- Spreads the light of a red LED at the tip of a quadcopter's arm, so that the aircraft is seen at dusk.
- Datum: motor axis, z 0 at the top of the arm's round pod, radius 22.
- LED: 3 mm, upright in a 3.1 mm hole at radius 18.2, with its tip 1.0 below the pod's top.
- Motor foot: radius 17, 4 high, fixed.
- Motor bell: spins directly above, radius 21.5, lower rim at z 6. The lens must never touch it.
- Sun, rain, dust and vibration; no load.
- 4,000 a year.

The only free space is the crescent between the motor's foot and the pod's edge, under a spinning bell. The lens is therefore a piece of a ring from radius 17.3 to 21 mm, about 11 mm wide. It clears the foot by 0.3 mm. At 5 mm high it stays 1 mm under the bell.

Red polycarbonate passes the light and stands knocks. It must be a light-diffusing grade: in a clear one, light that enters by the stem's flat tip stays within 39° of upright, meets the upright outer face at 51° or more and is thrown back. Scattered in the plastic, it leaves by that face, sideways past the bell. The face's top edge is bevelled.

A 3 mm stem, 0.8 mm long, drops into the LED's hole. It places the lens for bonding and brings it to about 0.2 mm from the LED. The lens can still turn on it, and at 3° an end would touch the motor's foot, so the lens is bonded before the motor goes on, against a 34.4 mm disc in the foot's place. The disc is notched 4 mm wide and 1 mm deep over the LED's hole, as the stem reaches 0.5 mm inside its rim. The sole is flat and everything above it tapers, so the mould parts at the sole, and the gate sits at one end.

The model, in CadQuery:

```python
"""Lamp lens."""

import math
import cadquery as cq

DRAFT = 1.0
PLAY = 0.3
POD_R = 22
LAMP_W, LAMP_H = 11, 5
LED_R = 18.2
LED_D = 3
LENS_STEM = 0.8
BASE_D = 34


def tan(degrees):
    return math.tan(math.radians(degrees))


def peg(d, tip, root, draft=DRAFT):
    """A boss or core pin along z: d across at its tip, wider towards its root."""
    way = math.copysign(1, root - tip)
    height = abs(root - tip)
    return cq.Workplane(obj=cq.Solid.makeCone(d / 2, d / 2 + height * tan(draft), height, cq.Vector(0, 0, tip), cq.Vector(0, 0, way)))


def pad(length, width, tip, root, draft=DRAFT):
    """A rib, pad or pocket along z: length x width at its tip, wider towards its root."""
    more = abs(root - tip) * tan(draft)
    return (
        cq.Workplane("XY", origin=(0, 0, tip))
        .rect(length, width)
        .workplane(offset=root - tip)
        .rect(length + 2 * more, width + 2 * more)
        .loft(ruled=True)
    )


def turned(points):
    """An outline (radius, z) turned about z."""
    return cq.Workplane("XZ").polyline(points).close().revolve(360, (0, 0, 0), (0, 1, 0))


lens = (
    turned([(BASE_D / 2 + PLAY, 0), (POD_R - 1, 0), (POD_R - 1.1, LAMP_H - 0.8), (POD_R - 1.9, LAMP_H), (BASE_D / 2 + PLAY + 0.1, LAMP_H)])
    .intersect(pad(POD_R, LAMP_W, LAMP_H + 1, -1).translate((POD_R, 0, 0)))
    .union(peg(LED_D, -LENS_STEM, 0).translate((LED_R, 0, 0)))
)

result = lens
```
